In a micro servo this gear takes the drive from the motor. It spins on a fixed Ø1.0 steel pin at up to 4,000 rpm and stands on a flat pad of Ø3.0, whose top is our datum. On one side, 5.6 away, is the motor pinion: nylon, 9 teeth, module 0.2, 25°, shift +0.35, from -0.2 to 1.2. On the opposite side, 5.85 away, is the wheel that it drives: 47 teeth, module 0.2, 22.5°, shift -0.45, from 1.35 to 2.65. The motor must turn 5.2 times as fast as our gear, and our gear 4.3 times as fast as the next. Torque is 7 mN m at stall. The case leaves 5.05 radius round the pin, and another gear stands above, at 3.15. It must run freely in dry rooms and at 90% humidity. Yearly need: 300,000.

Damp air is the hard part here. At 90% humidity plain nylon grows by 1.5 to 2%, and over 5.6 mm of centres that closes the motor mesh by 0.08 to 0.11. The tooth tips have only 0.06 of room, though the 47 wheel teeth already stand 0.02 further in and are 0.03 thinner than the centres ask: a nylon gear would bind.

Plain nylon fills small teeth readily. In room air it is just strong enough: the pinion's teeth see about 44 MPa by estimate, and nylon bears 45 to 50 there. At 90% humidity it bears only about 35, which is too little.

So this gear is moulded in acetal, in an easy-flowing grade for the small teeth, and its tool allows for a shrinkage of about 2%. Acetal bears about 60 MPa and grows by some 0.4% in such air. The wheel then gains 0.02 in radius and the motor's nylon pinion another 0.02, which closes the mesh by about 0.04. The 0.02 left of the 0.06 covers the tolerance of the centres.

The wheel is 9.66 over its tips, which leaves about 0.2 to the case. Its face is 0.9, so it needs no coring and stays 0.4 below the next wheel. An 11-tooth pinion rises from it to a total height of 3.05. Its large outward shift leaves 0.43 of rim round the 1.03 bore.

Wheel and pinion are one moulding with three gates round the hub, each in a well 0.3 deep, so the scars don't drag on the case.

CAD program (FreeCAD, mm):

```python
"""First gear, moulded in acetal. Z = 0 is its underside, drawn 0.05 above the top of the pad, which is the brief's datum."""

from math import acos, cos, pi, radians, sin, tan

import FreeCAD as App
import Part
from FreeCAD import Vector


class Form:
    def __init__(self, angle, shift, pinion_addendum, wheel_addendum, transfer):
        self.angle, self.shift, self.transfer = angle, shift, transfer
        self.pinion_addendum, self.wheel_addendum = pinion_addendum, wheel_addendum


class Allowance:
    def __init__(self, shift, thinning):
        self.shift, self.thinning = shift, thinning


class Stage:
    def __init__(self, module, pinion, wheel, centres, form, allowance=Allowance(0, 0)):
        self.module, self.pinion, self.wheel = module, pinion, wheel
        self.centres, self.form, self.allowance = centres, form, allowance


SMALL_LEAD_IN = 0.15
GEAR_DECK = 16.75
CENTRES, MOTOR_CENTRES = 5.85, 5.6  # held to 0.02
STAGES = [  # contact ratios 1.27, 1.43, 1.37 and 1.30, and over 1.1 with the play taken up
    Stage(0.2, 9, 47, MOTOR_CENTRES, Form(25, 0.35, 0.9, 1.1, 0), Allowance(0.1, 0.15)),
    Stage(0.2, 11, 47, CENTRES, Form(22.5, 0.7, 0.9, 1.25, -0.1)),
    Stage(0.25, 12, 35, CENTRES, Form(25, 0.35, 0.95, 1.05, 0)),
    Stage(0.3, 10, 29, CENTRES, Form(25, 0.25, 0.8, 1.1, 0.1)),
]
TIP_CLEARANCE, ROOT_ROUND, THINNING = 0.2, 0.3, 0.05  # in modules
BORE_PLAY = 0.03  # of the gears on pin and shaft, and of that shaft and the motor's nose in the deck
END_PLAY, SEAT_PLAY = 0.1, 0.05  # over the stack on the pin, and under each gear
HUB_GAP = 0.2  # under the output gear, which never bears on the second
THRUST_H = 0.25
FACES = [0.9, 1.3, 1.8, 4.35]  # of the wheels
WHEEL_GAPS = [0.4, 0.5, 0.35]  # between wheels that overlap: 0.18 or more is left at the end of their float
LEVELS = [GEAR_DECK + THRUST_H + SEAT_PLAY + sum(FACES[:i] + WHEEL_GAPS[:i]) for i in range(4)]
WHEEL_TOP = LEVELS[3] + FACES[3]
PIN_BOSS = WHEEL_TOP + 2 * END_PLAY
GEAR_TOPS = [LEVELS[2] - SEAT_PLAY, LEVELS[3] - HUB_GAP, PIN_BOSS - END_PLAY]
GATE_RING, GATE_WELL_D, GATE_WELL_DEPTH = 4.2, 1.0, 0.3  # three wells give the gate scars 0.5 or more of room under each wheel at the end of its float
PIN_D = 1.0


def polar(r, angle):
    return Vector(r * cos(angle), r * sin(angle), 0)


def spline(points):
    curve = Part.BSplineCurve()
    curve.interpolate(points)
    return curve.toShape()


def rims(part, z, r):
    """The round edges of radius r at height z."""
    circles = [e for e in part.Edges if isinstance(e.Curve, Part.Circle)]
    return [e for e in circles if abs(e.Curve.Center.z - z) < 1e-4 and abs(e.Curve.Radius - r) < 0.01]


def teeth(module, count, angle, shift, addendum, dedendum, thinning):
    """An involute spur gear with fully rounded roots; its first tooth points along +x."""
    alpha = radians(angle)
    pitch = module * count / 2
    base, tip, root = pitch * cos(alpha), pitch + module * (shift + addendum), pitch + module * (shift - dedendum)
    foot = root + ROOT_ROUND * module

    def half_tooth(r):
        roll = acos(min(base / r, 1))
        return (pi / 2 + 2 * shift * tan(alpha) - thinning) / count + tan(alpha) - alpha - tan(roll) + roll

    radii = [foot + (tip - foot) * k / 5 for k in range(6)]
    step = 2 * pi / count
    rising = [polar(r, -half_tooth(r)) for r in radii]
    falling = [polar(r, half_tooth(r)) for r in reversed(radii)]
    tooth = [
        spline(rising),
        Part.Arc(rising[-1], Vector(tip, 0, 0), falling[0]).toShape(),
        spline(falling),
        Part.Arc(falling[-1], polar(root, step / 2), polar(foot, step - half_tooth(foot))).toShape(),
    ]
    edges = [edge.rotated(Vector(0, 0, 0), Vector(0, 0, 1), 360 * k / count) for k in range(count) for edge in tooth]
    return Part.Face(Part.Wire(edges))


def pinion_teeth(stage):
    form = stage.form
    return teeth(stage.module, stage.pinion, form.angle, form.shift, form.pinion_addendum, form.wheel_addendum + TIP_CLEARANCE, THINNING + form.transfer)


def wheel_teeth(stage):
    """The wheel's shift makes up the centre distance, less its allowance."""
    form, allowance = stage.form, stage.allowance
    shift = stage.centres / stage.module - (stage.pinion + stage.wheel) / 2 - form.shift - allowance.shift
    thinning = THINNING + allowance.thinning - form.transfer
    return teeth(stage.module, stage.wheel, form.angle, shift, form.wheel_addendum, form.pinion_addendum + TIP_CLEARANCE, thinning)


def gate_wells(ring):
    """Three shallow wells in the underside of a gear."""
    return [Part.makeCylinder(GATE_WELL_D / 2, GATE_WELL_DEPTH, polar(ring / 2, 2 * pi * k / 3)) for k in range(3)]


index = 0
shaft_d = PIN_D

wheel, pinion = wheel_teeth(STAGES[index]), pinion_teeth(STAGES[index + 1])
face, height, bore_r = FACES[index], GEAR_TOPS[index] - LEVELS[index], (shaft_d + BORE_PLAY) / 2
wells = gate_wells(GATE_RING)

gear = wheel.extrude(Vector(0, 0, face))
gear = gear.fuse(pinion.translated(Vector(0, 0, face)).extrude(Vector(0, 0, height - face))).removeSplitter()
gear = gear.cut(Part.makeCylinder(bore_r, height))
gear = gear.makeChamfer(SMALL_LEAD_IN, rims(gear, 0, bore_r))
gear = gear.cut(wells)

result = gear
Part.show(result)
```
